- End plate of a linear stage that takes either of two customer motors, in line with its screw. A rigid coupling joins the shafts, so centring matters.
- Motor axis: 42 mm above the base's underside, on the centre plane. Nothing may go below the underside.
- NEMA 23: M4 screws from the motor's side on a 47.14 mm square, pilot 38.1 x 1.6 mm.
- NEMA 17: body 42.3 mm square, blind M3 threads on a 31 mm square, pilot 22 x 2 mm.
- Base end face: M4 threads at ±16 mm, 9.5 mm up; 3 mm dowels at ±18.5 mm, 3.5 mm up, standing out 4 mm.
- Two pressed-in pins, 3 x 6 mm, carry the cover's roof at 58.8 mm, 9 mm either side of centre.
- Motor torque: up to 1 N m. Number needed: 1,000 a year.

Both pilots have to find a bore in one plate, so the motor side is stepped. A 42.6 mm square pocket, 0.7 mm deep, takes the small motor's body. Inside it a 38.15 mm recess goes down to 1.8 mm from the face, and a 22.02 mm bore goes through. With 0.1 mm edge chamfers, the large pilot engages 1.6 - 0.7 - 0.1 = 0.8 mm, and the small one 2 - 1.1 - 0.1 = 0.8 mm. A deeper recess would rob the small pilot.

The plate is 56 × 70 × 8 mm, milled from 6061-T6 flat bar, and reaches from the underside to just above the large motor's upper screws. Its M4 holes are tapped right through.

A NEMA 17 has blind threads, so its screws come from the inner side, in counterbores 3.2 mm deep that hide the heads. The plate must come off to fit one. Slip-fit dowel holes, reamed from the probed pilot bore, return it to line. The cover pins' holes are reamed tight.

The model, in CadQuery:

```python
"""Motor plate. Inner face on z = 0, motor face up."""

import cadquery as cq

AXIS_Z = 42
EDGE = 0.4  # chamfer on outer edges
LEAD_IN = 0.3  # chamfer on bores and holes
M3, M4 = 3, 4
CLEAR = {M3: 3.4, M4: 4.5}
END_SCREWS = [(-16, 9.5), (16, 9.5)]
END_BORE_DEPTH = 4.2
END_BORE_D = 8
DOWELS = [(-18.5, 3.5), (18.5, 3.5)]  # they set each end plate on the screw's axis
DOWEL_D = 3
DOWEL_DEPTH = 4.5
DOWEL_PRESS_D, DOWEL_SLIP_D = 2.98, 3.01  # reamed: tight for the cover pins, a slip fit for the base's dowels
DOWEL_DRILL_D, REAM_SHORT = 2.8, 0.5  # the reamer stops short of the drilled depth
COVER_TOP = 60
COVER_T = 1.2
SADDLE_TOP = COVER_TOP - COVER_T
COVER_PINS = [(side * 9, SADDLE_TOP - DOWEL_D / 2) for side in (-1, 1)]  # carry the roof at the motor plate
COVER_PIN_DEPTH = 3.5
PLATE_T = 8
MOTOR_W, MOTOR_H, MOTOR_R = 56, 70, 4
NEMA23_SQUARE, NEMA23_PILOT_D = 47.14, 38.15  # NEMA 23, pilot 38.1 x 1.6
NEMA17_SQUARE, NEMA17_PILOT_D = 31, 22.02  # NEMA 17, pilot 22 x 2
NEMA17_POCKET, NEMA17_POCKET_R = 42.6, 4.5
NEMA23_DEPTH, NEMA17_DEPTH, PILOT_EDGE = 1.8, 0.7, 0.1
NEMA17_BORE_D, NEMA17_BORE_DEPTH = 6, 3.2  # a NEMA 17 is screwed on from inside (M3 x 8) while the plate is off its dowels


def grid(across, up, centre=(0, 0)):
    """The four corners of a hole pattern."""
    return [(centre[0] + u * across / 2, centre[1] + v * up / 2) for u, v in ((-1, -1), (1, -1), (1, 1), (-1, 1))]


NEMA23_HOLES = grid(NEMA23_SQUARE, NEMA23_SQUARE, (0, AXIS_Z))
NEMA17_HOLES = grid(NEMA17_SQUARE, NEMA17_SQUARE, (0, AXIS_Z))


def hole_form(*steps, lead=LEAD_IN, exit_lead=0):
    """The room of a stepped hole down -Z: (diameter, depth) from the mouth inward, chamfered at its mouths."""
    corners, top = [(0, 0), (steps[0][0] / 2 + lead, 0)], lead
    for d, depth in steps:
        corners += [(d / 2, -top), (d / 2, -depth)]
        top = depth
    if exit_lead:
        corners[-1:] = [(d / 2, exit_lead - top), (d / 2 + exit_lead, -top)]
    return turned(list(dict.fromkeys(corners)) + [(0, -top)])


def reamed_form(d, depth):
    """The room of a blind hole that is reamed for a dowel."""
    return hole_form((d, depth), (DOWEL_DRILL_D, depth + REAM_SHORT))


def turned(corners):
    """A solid of revolution about Z from corners (radius, z)."""
    return cq.Workplane("XZ").polyline(corners).close().revolve(360, (0, 0), (0, 1))


def from_motor_face(form, points):
    """Hole forms that enter the plate from its motor face."""
    return (
        cq.Workplane("XY", origin=(0, 0, PLATE_T))
        .pushPoints(points)
        .eachpoint(lambda loc: form.val().moved(loc), True)
    )


def from_inner_face(form, points):
    """Hole forms that enter the plate from its inner face."""
    upward = form.rotate((0, 0, 0), (1, 0, 0), 180)
    return cq.Workplane("XY").pushPoints(points).eachpoint(lambda loc: upward.val().moved(loc), True)


pocket_floor, pilot_floor = PLATE_T - NEMA17_DEPTH, PLATE_T - NEMA23_DEPTH

plate = (
    cq.Workplane("XY")
    .box(MOTOR_W, MOTOR_H, PLATE_T, centered=(True, False, False))
    .edges("|Z")
    .fillet(MOTOR_R)
    .faces("<Z or >Z")
    .edges()
    .chamfer(EDGE)
)

pocket = (
    cq.Workplane("XY", origin=(0, AXIS_Z, pocket_floor))
    .rect(NEMA17_POCKET, NEMA17_POCKET)
    .extrude(NEMA17_DEPTH)
    .edges("|Z")
    .fillet(NEMA17_POCKET_R)
)
nema23_pilot = hole_form((NEMA23_PILOT_D, pocket_floor - pilot_floor), lead=PILOT_EDGE)
nema17_pilot = hole_form((NEMA17_PILOT_D, pilot_floor), lead=PILOT_EDGE, exit_lead=LEAD_IN)
nema17_bore = hole_form(
    (NEMA17_BORE_D, NEMA17_BORE_DEPTH), (CLEAR[M3], pocket_floor), lead=0, exit_lead=LEAD_IN
)

result = (
    plate.cut(pocket)
    .cut(nema23_pilot.translate((0, AXIS_Z, pocket_floor)))
    .cut(nema17_pilot.translate((0, AXIS_Z, pilot_floor)))
    .cut(from_motor_face(hole_form((M4, PLATE_T), exit_lead=LEAD_IN), NEMA23_HOLES))
    .cut(from_inner_face(nema17_bore, NEMA17_HOLES))
    .cut(from_inner_face(reamed_form(DOWEL_PRESS_D, COVER_PIN_DEPTH), COVER_PINS))
    .cut(from_inner_face(reamed_form(DOWEL_SLIP_D, DOWEL_DEPTH), DOWELS))
    .cut(from_motor_face(hole_form((END_BORE_D, END_BORE_DEPTH), (CLEAR[M4], PLATE_T)), END_SCREWS))
)
```
